This part closes the service window in a cleaning robot's electronics box. Technicians take it off now and then; otherwise it stays shut in sun, dust and spray.
- Window in the wall: 56 × 36 mm.
- Four M3 threads in the wall at ±35 mm and ±25 mm from the window's centre.
- A soft seal, 83 × 63 mm outside, lies between wall and cover. Its band is 13.5 mm wide and pushes back at about 50 kPa.
- Spacers at the screws hold the cover 2 mm off the wall; the seal is squeezed by 1 mm there, and most of that must remain between the screws.
- Cover the whole seal.
- Yearly need: 300.

What matters is stiffness between the screws. Taking only the strip above the seal, the load is 0.05 × 13.5 = 0.7 N/mm over 70 mm. A 2 mm aluminium strip bows about 0.3 mm, which leaves most of the 1 mm squeeze. At 1.5 mm thick it would bow about 0.8 mm and nearly lose the seal.

So the cover is a flat plate, 84 × 64 × 2 mm, reaching 0.5 mm past the seal on every side. Its 7 mm corners are struck about the screw centres, and the holes are 3.4 mm for M3. Laser cutting gives outline and holes in one go, with no bend needed. The plate is tumbled to take off the sharp edges, so that the powder coat holds there.

CAD program (build123d, mm):

```python
"""Hatch."""

from build123d import *

CLEAR = {3: 3.4, 4: 4.5, 5: 5.5, 6: 6.6, 8: 9}
SHEET = 2
HATCH_W = 84
HATCH_H = 64
HATCH_SCREWS = [(a * (HATCH_W / 2 - 7), b * (HATCH_H / 2 - 7)) for a in (1, -1) for b in (1, -1)]
BRUSH_L = 1000


def holes(points, d, plane=Plane.XY, deep=None):
    """Round holes square to a plane, right through or so deep to each side."""
    with BuildSketch(plane) as circles:
        with Locations(*points):
            Circle(d / 2)
    extrude(circles.sketch, amount=deep or 2 * BRUSH_L, both=True, mode=Mode.SUBTRACT)


with BuildPart() as hatch:
    with BuildSketch():
        RectangleRounded(HATCH_W, HATCH_H, 7)
    extrude(amount=SHEET)
    holes(HATCH_SCREWS, CLEAR[3])

result = hatch.part
```
